A drone's round instrument pod stands above its plastic hood on four equal legs; one of them is wanted here.

Radii are from the pod's centre, heights from the hood's top.
- Pod underside: 24 mm up, with an M3 thread facing down at radius 43 mm.
- Hood: a thumb screw, M4 with a head 10 mm across at its seat and 13 mm from 4 mm up, goes down through leg and hood at radius 76.4 mm. Fingers must reach it.
- A second screw, M3, comes up from inside the hood at radius 68.4 mm and keeps the leg on the hood when the thumb screw is out.
- People grab the pod: allow 50 N up or down on one leg.
- Width up to 12 mm.

600 a year, in sun and rain.

The two ends lie 33 mm apart sideways and 24 mm in height, so the leg is a Z: a foot, a slanted web and a top pad. The whole shape is one profile, milled from 6061-T6 and 9 mm wide, then tumbled and anodised. A bent strip would have less depth for the thread that the hood's screw needs.

Foot and pad are 4 mm thick. The web grows from about 4.5 mm at the top to 7 mm near the foot, as the bending does. The weakest place is the foot, across the thumb screw's hole: 50 N at 33.4 mm gives 1,670/12 = 139 MPa, about half of yield. The web's thick end also takes the M3 thread, which runs right through it, some 5 mm long.

The web leans inward and away from the thumb screw, so the head's 10 mm seat lies on the flat foot and its 13 mm grip turns freely above. The holes are 4.5 mm for that screw and 3.4 mm in the pad. The bends have 3.5 mm radii.

CAD program (FreeCAD, mm):

```python
"""Pod leg."""

import math
import FreeCAD as App
import Part
from FreeCAD import Vector

CLEAR = {2: 2.4, 3: 3.4, 4: 4.5, 5: 5.5, 6: 6.6}  # clearance holes
SHOULDER = [(427, 0), (437, 1.6), (447, 5.5), (456, 12), (464, 22), (470, 34), (474, 47), (476, 61)]  # height, set-in
HOOD_TOP = SHOULDER[-1][0]
POD_FOOT_XY = 54
POD_Z = 500
POD_LEG_R = 43
POD_LEG_W = 9
POD_LEG_T = 4
POD_FOOT_R = POD_FOOT_XY * math.sqrt(2)
POD_FIX_R = POD_FOOT_R - 8  # the screw that keeps each leg on the hood


def rod(d, at, along, length):
    """A cylinder from a point along a direction."""
    return Part.makeCylinder(d / 2, length, Vector(*at), Vector(*along))


POD_LEG_H = POD_Z - HOOD_TOP

a, b, t, h = POD_LEG_R, POD_FOOT_R, POD_LEG_T, POD_LEG_H
points = [(b - 13, 0), (b + 6, 0), (b + 6, t), (b - 6.6, t), (a + 8, h), (a - 5, h), (a - 5, h - t), (a + 6, h - t)]
profile = Part.makePolygon([Vector(x, -POD_LEG_W / 2, z) for x, z in points + points[:1]])
p = Part.Face(profile).extrude(Vector(0, POD_LEG_W, 0))

# the bends, across the width of the leg
bends = [e for e in p.Edges if abs(e.CenterOfMass.y) < 1e-6 and a < e.CenterOfMass.x < b]
p = p.makeFillet(3.5, bends)

p = p.cut(rod(CLEAR[4], (b, 0, 0), (0, 0, 1), t))
p = p.cut(rod(3, (POD_FIX_R, 0, 0), (0, 0, 1), 2 * t))
p = p.cut(rod(CLEAR[3], (a, 0, h), (0, 0, -1), t))

result = p
Part.show(result)
```
